Needed: the crank of a crawling toy's drive, 200,000 a year. It turns a connecting rod with 2.5 mm throw at 125 rpm, and is itself turned by a clutch ring above it. When the clutch slips, the shaft keeps turning and the crank stands still.

Heights on the shaft's axis, from the top of the shaft's collar:
- Shaft: steel, 2 mm; collar 3.6 mm across.
- Rod: acetal, 2.5 mm thick, from −0.3 to 2.2, resting on a ledge below. Nothing else keeps it down. Its bore can suit the crank.
- Clutch spring: 4.4 mm inside, 5.8 outside, lower end at 3.7, pressing down with 13 to 16 N.
- Clutch ring: acetal, 14.4 mm across, 1.5 mm thick, underside at 11.7. It has two rim slots, 3.2 mm wide and 1.8 deep, and drops 0.7 mm as it slips.
- Deck above at 16; case wall at 9.8 mm radius.

The clutch slips at 33 mN m. The rod can push with 124 N if the toy is forced. Greased.

The shaft has to turn inside the crank, so a pin on an arm gains nothing; an eccentric round the shaft is shorter and stiffer. At 10.6 mm across and 2.5 mm off centre it leaves 1.75 mm of wall beside the 2.1 mm bore on its thin side. Between the chamfers the rod bears on 1.7 mm of its height, so the forced 124 N presses the bore with only 124/(10.6 × 1.7) = 6.9 MPa.

A 17 mm flange above the eccentric keeps the rod down with 0.3 mm to spare, and seats the spring round a 4.1 mm spigot.

Two dogs rise from the flange into the ring's slots. At slip each carries 33/(2 × 6.4) = 2.6 N, some 8.7 mm above its root: about 8 MPa on 3.2 by 1.6 mm. They end 0.4 mm under the deck, with chamfered tips so that the ring drops on.

Acetal slides well on the steel shaft. Rod and ring are acetal too, a pair that squeaks and wears when dry, so these faces depend on the grease. A pocket in the eccentric's thick side evens out the wall, and the mould parts through the flange.

CAD program (build123d, mm):

```python
"""Crank. An eccentric, free on the shaft. Its flange keeps the rod down, and carries two dogs that the clutch ring turns."""

from build123d import *

RIB = 1.2
DRAFT = 0.6  # degrees, on the dogs
RUN_D = 2.1
DECK_Z = 35.5
THROW = 2.5
ECCENTRIC_D = 10.6
ROD_Z = 19.2
ROD_T = 2.5
CRANK_Z = ROD_Z + 0.3
CRANK_FLANGE_D = 17
CLUTCH_D = 14.4
DOG_W = 3.2
DOG_T = 1.6
SPRING_Z = 23.2
SPRING_D = 5.8
SPRING_WIRE = 0.7
SPIGOT_D = SPRING_D - 2 * SPRING_WIRE - 0.3
SPIGOT_L = 2.5


def rod(at, z0, z1, d):
    """A plain round seat or journal along z."""
    return Solid.make_cylinder(d / 2, abs(z1 - z0), Plane((at[0], at[1], min(z0, z1))))


def block(x0, x1, y0, y1, z0, z1):
    return Solid.make_box(abs(x1 - x0), abs(y1 - y0), abs(z1 - z0), Plane((min(x0, x1), min(y0, y1), min(z0, z1))))


def drafted(face, z0, z1, angle=DRAFT):
    """The face at z0, extruded to z1 and narrowing with the draft."""
    return Solid.extrude_taper(face.moved(Pos(0, 0, z0)), (0, 0, z1 - z0), angle)


def rib(x0, x1, y0, y1, z0, z1):
    """A rib or slot of this size at z0, which narrows toward z1."""
    return drafted(Face.make_rect(abs(x1 - x0), abs(y1 - y0), Plane(((x0 + x1) / 2, (y0 + y1) / 2, 0))), z0, z1)


def lead_in(at, z, way, d, size=0.3):
    """The chamfer at the mouth of a hole that runs from z along way."""
    return Solid.make_cone(d / 2 + 2 * size, d / 2 - size, 3 * size, Plane((at[0], at[1], z - way * size), z_dir=(0, 0, way)))


def bore(z0, z1, d):
    """A hole on the axis with a lead-in at both ends."""
    return [rod((0, 0), z0 - 1, z1 + 1, d), lead_in((0, 0), z0, 1, d, 0.15), lead_in((0, 0), z1, -1, d, 0.15)]


top = SPRING_Z - CRANK_Z
with BuildPart() as crank:
    add(rod((THROW, 0), 0, ROD_T, ECCENTRIC_D))
    chamfer(crank.edges().group_by(Axis.Z)[0], 0.3)
    add(rod((THROW, 0), 0, ROD_T, ECCENTRIC_D - 2 * RIB - 0.2).cut(rod((0, 0), 0, top, 5), block(-5, 2, -6, 6, 0, top)), mode=Mode.SUBTRACT)
    add([rod((0, 0), ROD_T, top, CRANK_FLANGE_D), rod((0, 0), top, top + SPIGOT_L, SPIGOT_D)])
    for side in (-1, 1):
        dog = rib(-DOG_W / 2, DOG_W / 2, side * (CLUTCH_D / 2 - DOG_T), side * CLUTCH_D / 2, top, DECK_Z - 0.4 - CRANK_Z)
        add(dog.chamfer(0.4, None, dog.edges().group_by(Axis.Z)[-1]))
    add(bore(0, top + SPIGOT_L, RUN_D), mode=Mode.SUBTRACT)

result = crank.part
```
